A mitre gauge's head should click at its common angles. This block sits on the gauge's bar and holds the sprung ball that does it, as well as the angle pointer.

Lengths run back from the head's pivot, heights up from the bar. The head is a 4 mm plate between 6 and 10 mm high, with a rim of 68 mm radius and 3 mm notches. The bought ball plunger has a 5 mm body, 5 mm long, sold slightly oversize to be pressed into an H7 hole, and a 1 mm collar that must not touch the rim. It pushes with 6 to 12 N. The bar is 18.95 mm wide and has an M5 thread at 87 mm. The pointer lies on the block under the same screw and must pass over the head. In assembly the click at 90° has to be set true. Build rate 1,500 a year.

The forces are small, so the gaps decide the sizes. The block starts 69.2 mm from the pivot, which leaves the plunger's 1 mm collar 0.2 mm clear of the rim. Its 5 mm bore lies 8 mm up, at the middle of the head's thickness, and runs on into the screw hole.

At 12 mm high the block carries the pointer 2 mm above the head. It is 18 mm wide, just inside the bar, and 28 mm long, so the screw at 87 mm has metal on both sides.

A single 5.5 mm hole takes the M5 screw. Before that is tightened, the block can be swivelled about it to set the ball true, so no second fixing is wanted. The hole also lets the block shift 0.25 mm towards the rim, more than the collar's 0.2 mm gap, so a 0.2 mm feeler is held between collar and rim while the screw is tightened. I saw it from S235 flat bar, drill both holes, ream the plunger's to 5 H7 and blacken it.

The part in FreeCAD (millimetres):

```python
"""Index block. Swivelled about its screw before that is tightened, it sets the detent square."""

import FreeCAD as App
import Part
from FreeCAD import Vector

CLEAR = {3: 3.4, 4: 4.5, 5: 5.5, 6: 6.6, 8: 9}  # clearance holes
RISER_T = 6
RISER_W = 18
HEAD_R = 68
HEAD_T = 4
POINTER_X = 87
INDEX_X = HEAD_R + 1.2
INDEX_L = 28
INDEX_H = 12
DETENT_D = 5
DETENT_Z = RISER_T + HEAD_T / 2


detent = Part.makeCylinder(
    DETENT_D / 2, POINTER_X - INDEX_X, Vector(INDEX_X, 0, DETENT_Z), Vector(1, 0, 0)
)

screw_hole = Part.makeCylinder(CLEAR[5] / 2, INDEX_H, Vector(POINTER_X, 0, 0))

block = Part.makeBox(INDEX_L, RISER_W, INDEX_H, Vector(INDEX_X, -RISER_W / 2, 0))
block = block.cut(screw_hole).cut(detent)

result = block
Part.show(result)
```
